A motor deck hangs forward from a steel rear wall, and we want a rib underneath to stiffen the joint. Measure forward and up from the tilt axis at the wall's front face.

The deck's underside is 82 mm up. On the axis, a steel stub 30 mm in diameter stands 6 mm out of the wall, with a weld around it, and the rib should brace it too. The motor's body begins 210 mm forward.

A 12 mm water hose must cross the rib 29 mm forward and 20 mm up, in a rubber grommet made for a 20 mm hole in 3 mm sheet. An M5 earth stud goes on one side, 90 mm forward and 60 mm up.

The deck's load bends the joint with 160 N m, pulling at the top and pressing at the stub, and it is repeated at every stroke. Quantity: 1,000 a year.

The rib stands upright on the tilt axis, so it presses squarely on the end of the stub. The grommet asks for 3 mm sheet, and that is strong enough. Just ahead of the stub the rib is 97 mm deep. Even if it took the whole 160 N m alone, the stress would stay under 45 MPa, with the 20 mm hose hole counted.

It runs 135 mm along the deck, which gives a long weld and room for the earth stud, and ends well short of the motor. From a 20 mm high front end, its lower edge slopes back to the stub, where the bending is greatest.

At the stub the rear edge steps forward by 6 mm to meet its end. Above it a 45 degree corner leaves room for the weld around the stub.

It is laser cut from S235, welded to deck, wall and stub, then powder coated. Those welds take the repeated load and need a life test.

The model, in CadQuery:

```python
"""Gusset. Ties the stub's end to the motor deck. x points forward, y up. Origin: at the wall's front face, level with the tilt axis, on one side of the rib; the axis itself runs through the middle of the rib's thickness, at z = 1.5."""

import cadquery as cq

TILT = cq.Vector(-387, 31, 1109)
STUB_D = 30
STUB_NOSE = 6
GUSSET_L, GUSSET_HOLE = 135, (29, 20)
BLADE_AT = cq.Vector(-103, -45, 1101)
MOTOR_H = 90
DECK_T = 3
DECK_Z = BLADE_AT.z + MOTOR_H + DECK_T
GROMMET_D = 20


r, top = STUB_D / 2, DECK_Z - DECK_T - TILT.z
gusset = (
    cq.Workplane("XY")
    .polyline([(STUB_NOSE, -r), (STUB_NOSE, r), (0, r + STUB_NOSE), (0, top), (GUSSET_L, top), (GUSSET_L, top - 20), (STUB_NOSE + 20, -r)])
    .close()
    .moveTo(*GUSSET_HOLE)
    .circle(GROMMET_D / 2)
    .extrude(DECK_T)
)

result = gusset
```
